On a robot's wrist joint, two 5 mm motor leads wind on a plastic drum and then run inward through a channel in its top, and this part must grip them there so that no pull reaches their plugs. The drum has a 71 mm core with a flat top and a 44 mm bore, and two screw holes 53 mm apart over M4 threads in the shaft below; the leads lie one on the other, 10 mm high in a channel 9.5 mm deep, and those wound on the core reach out to 40.5 mm radius and must not climb off it. Everything turns ±125° inside an 84.5 mm opening, with 10.8 mm of height above the drum's top for part and screws; the yearly need is 400.

The channel is 0.5 mm shallower than the two leads, so a flat plate screwed onto the drum grips them by itself. No separate clamp is needed.

I make the plate 82 mm across. It then overlaps the wound leads, which end at 40.5 mm radius, and still clears the opening by 1.25 mm all round. As a flange it keeps them from climbing off the core.

Acetal slides well on cable jackets and does not chafe them, and a disc can be cut from sheet by laser without tooling. At 3 mm thick it leaves 7.8 mm above it for screw heads and washers. Two 4.5 mm holes, 53 mm apart, let the screws pass through lid and drum into the shaft, so the same pair holds both. The disc has no other opening and also covers the drum's bore.

The part in CadQuery (millimetres):

```python
"""Drum lid. ."""

import math
import cadquery as cq

CLEAR = {3: 3.4, 4: 4.5, 5: 5.5, 6: 6.6, 8: 9, 10: 11, 12: 13.5}


def ring(pcd, count, start=0.0):
    """Spots evenly spaced on a circle."""
    return [polar(pcd / 2, start + 360 * k / count) for k in range(count)]


def polar(r, angle):
    return r * math.cos(math.radians(angle)), r * math.sin(math.radians(angle))


LEAD_DRUM = 82
LEAD_LID_T = 3
TRUNNION_SPOTS = ring(53, 6)
LEAD_DRUM_SPOTS = ring(math.dist(*TRUNNION_SPOTS[::3]), 2, 90)


result = (
    cq.Workplane("XY")
    .circle(LEAD_DRUM / 2)
    .pushPoints(LEAD_DRUM_SPOTS)
    .circle(CLEAR[4] / 2)
    .extrude(LEAD_LID_T)
)
```
